- The lower half of a cable clamp under a drone's belly. A tug on the battery's plug must end here, not at the circuit board.
- Datum: the middle of the joint between the two halves; x across, y along the leads, z up.
- Upper half: 58 mm wide, 22 long, with matching grooves.
- Leads: four of 8 mm at x = ±8 and ±17, soft silicone; one data lead of 3 mm at x = −25.
- Two M3 screws come down through the upper half at x = 0, y = ±6.
- The battery slides past below; its top is at z = −10, and a 1.2 mm strap is then laid over it.
- Outdoors, −20 to 40 °C.
- 100 a year.

Ten millimetres lie between the joint and a battery that slides in and out. I make the cap 7 mm high, which also clears the strap by nearly 2 mm. Its two lower side edges are rounded to 4 mm.

It matches the upper half's 58 x 22 mm. Each pair of power leads shares one flat groove, 17.4 mm wide and 3.6 deep. With the same above, the way is 7.2 mm high for 8 mm leads, so they are squeezed by a tenth over the full 22 mm; that grips without cutting the soft insulation. The data lead has its own small groove, squeezed alike. Under the leads 3.4 mm of material remain.

The screws pull up between the two pairs, where a rib is left standing. Nuts below would cost height, so the holes are 4 mm and take brass M3 inserts from above.

At a hundred a year a mould makes no sense. Printed nylon is tough, and needs no drilling afterwards.

CAD program (FreeCAD, mm):

```python
"""Saddle cap."""

import FreeCAD as App
import Part
from FreeCAD import Vector

DOWN = Vector(0, 0, -1)
SIDES = (1, -1)

GRIP_SQUEEZE = 0.1
WINDOW_Y = 104
PLUS_LEADS = [(8, 9), (17, -6)]
DATA_LEAD, DATA_LEAD_D = (-25, 10), 3  # the battery's CAN lead
SADDLE_SCREWS = [(0, WINDOW_Y + side * 6) for side in SIDES]
INSERT_D = 4
MAIN_LEAD_D = 8
LEAD_SADDLE = (58, 22, 7)


def slot(x, y, overall, d, length):
    """A slot lying along x, centred on x and z = 0, that runs from y along +y."""
    r = d / 2
    left, right = x - overall / 2 + r, x + overall / 2 - r
    wire = Part.Wire([
        Part.LineSegment(Vector(left, y, -r), Vector(right, y, -r)).toShape(),
        Part.Arc(Vector(right, y, -r), Vector(right + r, y, 0), Vector(right, y, r)).toShape(),
        Part.LineSegment(Vector(right, y, r), Vector(left, y, r)).toShape(),
        Part.Arc(Vector(left, y, r), Vector(left - r, y, 0), Vector(left, y, -r)).toShape(),
    ])
    return Part.Face(wire).extrude(Vector(0, length, 0))


def saddle_grooves(length):
    """The ways through the saddle and its cap, a tenth lower than their leads; z = 0 is where the two meet."""
    (inner, _), (outer, _) = PLUS_LEADS
    grooves = [
        slot(side * (inner + outer) / 2, -length / 2,
             outer - inner + MAIN_LEAD_D + 0.4, MAIN_LEAD_D * (1 - GRIP_SQUEEZE), length)
        for side in SIDES
    ]
    grooves.append(Part.makeCylinder(DATA_LEAD_D * (1 - GRIP_SQUEEZE) / 2, length,
                                     Vector(DATA_LEAD[0], -length / 2, 0), Vector(0, 1, 0)))
    return grooves


width, length, height = LEAD_SADDLE
cap = Part.makeBox(width, length, height, Vector(-width / 2, -length / 2, -height))
bottom_edges = [
    e for e in cap.Edges
    if abs(e.CenterOfMass.z + height) < 1e-6 and abs(abs(e.CenterOfMass.x) - width / 2) < 1e-6
]
cap = cap.makeFillet(4, bottom_edges)
cap = cap.cut(saddle_grooves(length))
cap = cap.cut([Part.makeCylinder(INSERT_D / 2, height, Vector(x, y - WINDOW_Y, 0), DOWN) for x, y in SADDLE_SCREWS])

result = cap.removeSplitter()
Part.show(result)
```
